- Small push-on gear for a construction toy. It must drive, or be driven by, a large gear anywhere along a rod.
- Large gear: 82 teeth, 20°, module 1.5625, with its axis 75 mm from the rod's.
- Rod: 6.35 mm across, a cross of four ribs 1.86 mm thick. Some rods also have a 3.7 mm round core. The ends are round, without flutes, for up to 8.9 mm; a groove 3 mm wide and 1.2 mm deep runs round each, its middle 3.1 mm from the tip.
- A builder pushes it on by hand, without tools, and can pull it off again. It may not turn on the rod.
- Loose spacers, 9.4 mm outside and 6.55 mm inside, sit against both ends.
- Worst torque: 0.17 N·m, when one gear takes everything its motor's clutch lets through.
- Runs dry at up to 190 rpm.
- 100,000 a year.

At 75 mm centres and module 1.5625 the two gears share 96 teeth, so this one has 14. The tooth load is 0.17/0.0109 ≈ 16 N, modest for acetal on a 9.4 mm face, and acetal runs dry.

The hard part is a grip that gives when pushed and holds when turned. Two blades stand inside the gear, each with two square keys that straddle one rib of the rod. The rod's round end lifts them by 30° ramps, with an estimated 25 N; they dip about 0.3 mm into its groove, ride out by the same ramps, and then drop into the flutes. Torque loads the blades edgewise, where they're 7 mm wide, and can't lift them.

To bend that far the blades must be long. The gear is therefore a cup with a 1.8 mm floor, and the blades run 10.6 mm from there to 3 mm beyond the face. Two guides beside them keep the rod central, and their ends stand out equally far, 9.4 mm across, as a collar for the spacer. About 2 mm of wall is left under the tooth roots.

CAD program (build123d, mm):

```python
"""Pinion. A cup; its blades and the ends of its guides stand out as the collar."""

import math
from build123d import *

PITCH = 37.5  # shortest node distance; each next one is the diagonal of the last
N17, N33, N55, N86, N130, N192 = (PITCH * math.sqrt(2) ** k for k in range(6))
ROD_RIB = 1.86
SPACER_D = 9.4
KEY_BORE, KEY_Y, KEY_W, KEY_L, KEY_RAMP = 6.45, 2.25, 1, 2, 30
KEY_X, KEY_RUN = ROD_RIB / 2 + 0.03, (KEY_BORE / 2 - KEY_Y) / math.tan(math.radians(KEY_RAMP))
BLADE_W, BLADE_T, CUP_R, CUP_FLOOR, GUIDE_W = 7, 1.15, 6.9, 1.8, 2.2
LEAST_DRAFT = 0.6
MODULE = 2 * N55 / 96
PINION_Z = 14
PINION_W, PINION_COLLAR = 9.4, 3
X = Vector(1, 0, 0)
Z = Vector(0, 0, 1)


def cos(a):
    return math.cos(math.radians(a))


def sin(a):
    return math.sin(math.radians(a))


def tan(a):
    return math.tan(math.radians(a))


def polar(r, a):
    return r * cos(a), r * sin(a)


def mirrored(half):
    """A closed outline from its half above the x axis."""
    return [(x, -y) for x, y in half] + list(half)[::-1]


def teeth(module, count, shift=0.0, backlash=0.15):
    """Involute outline, 20 degrees, with a tooth on +x; backlash is what this wheel's tooth is thinned by."""
    pitch = module * count / 2
    base, root, tip = pitch * cos(20), pitch + module * (shift - 1.25), pitch + module * (shift + 1)
    start = max(base, root)

    def involute(r):
        a = math.acos(min(base / r, 1))
        return math.tan(a) - a

    def half(r):
        return math.degrees((math.pi / 2 + 2 * shift * tan(20)) / count - backlash / 2 / pitch + involute(pitch) - involute(r))

    edges, step, flank = [], 360 / count, (start, (start + tip) / 2, tip)
    for k in range(count):
        rise, fall = ([polar(r, k * step + s * half(r)) for r in flank] for s in (-1, 1))
        gap = [(start, half(start)), *([(root, half(start)), (root, step - half(start))] if root < start else []), (start, step - half(start))]
        gap = [polar(r, k * step + a) for r, a in gap]
        edges += [Edge.make_three_point_arc(*rise), Edge.make_line(rise[2], fall[2]), Edge.make_three_point_arc(*fall[::-1])]
        edges += [Edge.make_line(a, b) for a, b in zip(gap, gap[1:])]
    return Face(Wire(edges))


def key_bore(back, root, tip):
    """A push-on hub's bore from its back to its blades' root, and a flat way on to the middle of the keys."""
    middle = key_middle(root, tip)
    with BuildPart() as part:
        with BuildSketch(Plane.XY.offset(middle)):
            Rectangle(2 * (KEY_X + KEY_W), KEY_BORE)
        extrude(amount=back - middle, taper=-LEAST_DRAFT)
        add(post(KEY_BORE, root, back, LEAST_DRAFT))
    return part.part


def key_middle(root, tip):
    return tip + math.copysign(KEY_RUN + KEY_L / 2, root - tip)


def key_blades(back, root, tip, width, thickness):
    """Two blades along z, of that section at the tip, each with two keys that have a ramp at both ends."""
    face, middle, draft = KEY_BORE / 2, key_middle(root, tip), lambda z: abs(tip - z) * tan(LEAST_DRAFT)
    with BuildPart() as blade:
        for z in (root, tip):
            with BuildSketch(Plane.XY.offset(z)):
                with Locations((0, face + draft(middle) + thickness / 2)):
                    Rectangle(width + 2 * draft(z), thickness + 2 * draft(z))
        loft()
        add(key_bore(back, root, tip), mode=Mode.SUBTRACT)
        with BuildSketch(Plane.YZ.offset(KEY_X), Plane.YZ.offset(-KEY_X - KEY_W)):
            with Locations((0, middle)):
                Polygon(*mirrored(((KEY_Y, KEY_L / 2), (face, KEY_L / 2 + KEY_RUN), (face + thickness / 2, KEY_L / 2 + KEY_RUN - 0.3))), align=None)
        extrude(amount=KEY_W)
    with BuildPart() as part:
        with PolarLocations(0, 2):
            add(blade.part)
    return part.part


def hub_cup(back, front):
    """The hollow round the blades of a pinion or wheel, but for two ribs that guide the rod."""
    floor = back + CUP_FLOOR
    with BuildPart() as part:
        add(post(2 * CUP_R, floor, front, LEAST_DRAFT))
        add(rib(3 * CUP_R, GUIDE_W, front, floor), mode=Mode.SUBTRACT)
        add(post(KEY_BORE, floor, front + PINION_COLLAR, LEAST_DRAFT))
    return part.part


def post(diameter, z0, z1, draft=1):
    """A round boss or well with draft: it has that diameter at z0 and widens toward z1."""
    wide = diameter / 2 + abs(z1 - z0) * tan(draft)
    return Solid.make_cone(diameter / 2, wide, abs(z1 - z0), Plane((0, 0, z0), x_dir=X, z_dir=Z * (z1 - z0)))


def rib(length, thickness, z0, z1):
    """A wall along x with draft: it has that thickness at z0 and thickens toward z1."""
    root = thickness / 2 + abs(z1 - z0) * tan(LEAST_DRAFT)
    corners = [(-thickness / 2, z0), (thickness / 2, z0), (root, z1), (-root, z1)]
    return Solid.extrude(Face(Wire.make_polygon([(-length / 2, y, z) for y, z in corners])), X * length)


half, top = PINION_W / 2, PINION_W / 2 + PINION_COLLAR
with BuildPart() as part:
    with BuildSketch():
        add(teeth(MODULE, PINION_Z))
    extrude(amount=half, both=True)
    with BuildSketch(Plane.XY.offset(half)):
        Rectangle(SPACER_D, GUIDE_W)
    extrude(amount=PINION_COLLAR, taper=LEAST_DRAFT)
    add([hub_cup(-half, half), key_bore(-half, CUP_FLOOR - half, top)], mode=Mode.SUBTRACT)
    add(key_blades(-half, CUP_FLOOR - half, top, BLADE_W, BLADE_T))

result = part.part
```
